Suspension arms for a six-wheeled robot are welded A-frames. Two identical legs join a wide inner pivot to a narrow outer one; this is the leg.

- Both pivot housings are round steel tubes, 28 mm in diameter, with parallel axes 246 mm apart.
- The leg's axis leans 15° from the square line between them.
- In the lower arms, cross members join the two legs 75 and 165 mm from the inner pivot. The damper bears on these.
- In a bump each leg carries 1.5 kN at the outer pivot, at right angles to the frame. The nearest support is the cross member at 165 mm.
- Full drive pushes with 1.6 kN along the outer pivot's axis.
- Upper arms use the same leg without cross members, and carry no damper.
- Stones and mud, and a welded, painted frame.
- Quantity: 1440 a year.

The governing load is bending between the outer pivot and the nearest cross member. That is 81 mm square to the pivots, or 84 mm along the leg, so 1.5 kN gives 126 N m.

A round tube resists this in any direction. In S355, 22 × 2.5 mm has a section modulus of 673 mm³, so the stress is 187 MPa, about half of yield. An 18 × 2.5 mm tube would reach about 300 MPa, too close to yield beside a weld. Full drive on top of a bump is still to be tested.

The leg is sawn from stock tube and notched at both ends. The notches are 28 mm in diameter and lean 15°, so the tube sits closely against both housings and the weld has no gap to fill. Between the housings' axes it measures 246 / cos 15° = 254.7 mm.

Both notches lean the same way. The leg therefore fits on either side of the frame when turned over, and one part serves upper and lower arms.

CAD program (build123d, mm):

```python
"""Arm tube."""

from math import cos, radians
from build123d import *

ARM_LENGTH = 246
ARM_SPLAY = 15
ARM_TUBE = 22
ARM_WALL = 2.5
EYE_TUBE = 28


def holes(places, diameter, reach=15):
    """Holes at these places, reach to either side."""
    with Locations(*places):
        Cylinder(diameter / 2, 2 * reach, mode=Mode.SUBTRACT)


ARM_TUBE_LENGTH = ARM_LENGTH / cos(radians(ARM_SPLAY))
diameter = ARM_TUBE
length = ARM_TUBE_LENGTH
mate = EYE_TUBE
splays = (ARM_SPLAY, ARM_SPLAY)

with BuildPart() as part:
    with BuildSketch(Plane.YZ):
        Circle(diameter / 2)
        Circle(diameter / 2 - ARM_WALL, mode=Mode.SUBTRACT)
    extrude(amount=length)
    holes([Pos(x, 0, 0) * Rot(0, 0, splay) * Rot(90, 0, 0) for x, splay in zip((0, length), splays)], mate, diameter)

result = part.part
```
